- Joins a reactor's lead bar to a cable lug on top of an insulating board: 130 A continuous, 5 kA for 0.1 s.
- Datum: the board's top face, z = 0, at its edge, y = 0, with y inwards. The board is 2 mm thick.
- The bar is 18 mm wide. Its outer face is at y = 2 mm and its upper end at z = −8 mm. The two are soldered after the board is fixed.
- The coil's top is nominally at z = −37.5 mm and may vary by a few millimetres.
- The board's edge has a notch 10.5 mm wide and 4.5 mm deep, which must stop the terminal from turning at 2 N·m.
- The lug's M5 screw stands at y = 12 mm. Its nut has a knurled spigot, 6.6 mm in diameter and 1.7 mm high, pressed in from below.
- Needed: 12,000 a year.

At this number a progressive die pays, and one strip of 2 mm copper can form tail, neck and pad.

The tail is 18 mm wide like the bar and laps it over 21.5 mm. It ends 8 mm above the coil, so the lap can slide to suit a tall or short one. A 3 mm hole feeds solder and pilots the strip.

The neck narrows to 10 mm to key into the notch. There the current density is 6.5 A/mm², but only over about 5 mm, so it adds little heat. In a short it carries 250 A/mm² and warms by about 45 K in 0.1 s.

The bend has an inside radius of 1.6 mm, and the pad widens to 13 mm only past it. The hole is 6.5 mm, a press fit for the knurl. The pad is thicker than the spigot is high, so the lug lies on copper. Tin keeps the contact face clean.

CAD program (build123d, mm):

```python
"""Terminal. The tail's outer face lies on y = 0 and its lower end on z = 0, which is 29.5 below the board's top face. The pad takes a narrow ring lug for 38 mm2 and M5 (JIS C 2805 type, 38-S5)."""

from math import pi
from build123d import *

BUILD = 12.5
LEG = 2 * BUILD
WINDOW_H = 90
CORE_H = WINDOW_H + 2 * LEG
CORE_LIFT = 1
MID_Z = CORE_LIFT + CORE_H / 2
CORE_TOP = CORE_LIFT + CORE_H
BAR_W = 18
TAIL_SHORT = 8
TERMINAL_T, TERMINAL_R, TERMINAL_CORNER = 2, 1.6, 0.7
NECK_W, PAD_W, PAD_REACH, SCREW_IN = 10, 13, 19, 12  # the neck keys into the board; only 5 long, it loses 0.1 W and is no warmer than the tail
SOLDER_HOLE, SOLDER_UP = 3, 10  # feeds the lap, and pilots the strip
PAD_HOLE = 6.5
SHEET_T = 1.5
END_PLAY = 1  # so that the upper core seats on the spacers and never on the coils
COIL_H = WINDOW_H - 2 * SHEET_T - END_PLAY
COIL_Z = MID_Z - WINDOW_H / 2 + SHEET_T
BRACKET_H = 8
BOARD_T = 2
BOARD_Z = CORE_TOP + BRACKET_H
BOARD_TOP = BOARD_Z + BOARD_T
TAIL_Z = COIL_Z + COIL_H + TAIL_SHORT
TAIL_RISE = BOARD_TOP - TERMINAL_R - TAIL_Z
TAIL_L = TAIL_RISE - TERMINAL_CORNER
NECK_K = 0.38
NECK_BEND = pi / 2 * (TERMINAL_R + NECK_K * TERMINAL_T)
PAD_FROM = TAIL_RISE + NECK_BEND + TERMINAL_CORNER  # the pad widens only past the bend
PAD_ZERO = TAIL_RISE + NECK_BEND - TERMINAL_R - TERMINAL_T  # where the pad's sizes start in the flat
UP = (Align.CENTER, Align.MIN)


def terminal_flat():
    """The terminal before its pad is bent over: tail, neck and pad along y."""
    with BuildSketch() as flat:
        Rectangle(BAR_W, TAIL_L, align=UP)
        Rectangle(NECK_W, PAD_FROM, align=UP)
        with Locations((0, PAD_FROM)):
            Rectangle(PAD_W, PAD_ZERO + PAD_REACH - PAD_FROM, align=UP)
        fillet(flat.vertices().filter_by_position(Axis.X, -PAD_W / 2, PAD_W / 2), TERMINAL_CORNER)
        for y, d in ((SOLDER_UP, SOLDER_HOLE), (PAD_ZERO + SCREW_IN, PAD_HOLE)):
            with Locations((0, y)):
                Circle(d / 2, mode=Mode.SUBTRACT)
    return flat.sketch


tail = split(terminal_flat(), Plane.ZX.offset(TAIL_RISE), Keep.BOTTOM)
pad = split(terminal_flat(), Plane.ZX.offset(TAIL_RISE + NECK_BEND))
with BuildPart() as terminal:
    with BuildSketch(Plane.XZ):
        add(tail)
    extrude(amount=-TERMINAL_T)
    with BuildSketch(Plane.XY.offset(TAIL_RISE)):
        Rectangle(NECK_W, TERMINAL_T, align=UP)
    revolve(axis=Axis((0, TERMINAL_T + TERMINAL_R, TAIL_RISE), (-1, 0, 0)), revolution_arc=90)
    with BuildSketch(Plane((0, -PAD_ZERO, TAIL_RISE + TERMINAL_R))):
        add(pad)
    extrude(amount=TERMINAL_T)

result = terminal.part
```
